- A figure leans because this mass moves from side to side under it. Required: 115 to 125 g, centred 42 mm from the swing axis. It is on show from above.
- Datum: underside of the carrying arm, on the weight's own axis.
- The arm is 3 mm thick, with a 17.3 mm hole on the datum for centring. Two countersunk M3 screws, 13.7 mm to either side, reach 7 mm below it.
- A clear plate lies 10 mm above the datum, another 15 mm below.
- At each end of the swing, an 8 mm post stands with its axis 25.6 mm away.
- Dry room air.
- Quantity: 10 a year.

The room is shallow and narrow, so the mass needs a dense, cheap material. Free-cutting steel turns quickly and takes a bright zinc coat, which suits a part on show.

A plain disc below the arm does most of the work. At 38 mm across it passes the posts with 25.6 − 19 − 4 = 2.6 mm to spare, and at 12 mm high it stays 3 mm above the lower plate.

A 17 mm boss rises 8.5 mm through the arm's hole. It centres the weight, adds about 15 g and shows above the arm, ending 1.5 mm under the upper plate. Together, 15.3 cm³ × 7.85 = 120 g.

The two M3 threads are 8.5 mm deep for 7 mm of screw, with 2 mm of drilled hole beyond. The outer rims are chamfered by 1 mm.

CAD program (CadQuery, mm):

```python
"""Weight."""

import cadquery as cq

WEIGHT_D, WEIGHT_H, WEIGHT_BOSS_D, WEIGHT_BOSS_H = 38, 12, 17, 8.5
WEIGHT_SCREW_X, WEIGHT_THREAD, WEIGHT_EDGE = 13.7, 8.5, 1

weight = (
    cq.Workplane("XY")
    .circle(WEIGHT_D / 2)
    .extrude(-WEIGHT_H)
    .faces(">Z")
    .workplane()
    .circle(WEIGHT_BOSS_D / 2)
    .extrude(WEIGHT_BOSS_H)
    .faces("<Z or >Z")
    .edges()
    .chamfer(WEIGHT_EDGE)
    .copyWorkplane(cq.Workplane("XY"))
    .pushPoints([(-WEIGHT_SCREW_X, 0), (WEIGHT_SCREW_X, 0)])
    .cboreHole(2.5, 3, WEIGHT_THREAD, depth=WEIGHT_THREAD + 2)  # M3
)

result = weight
```
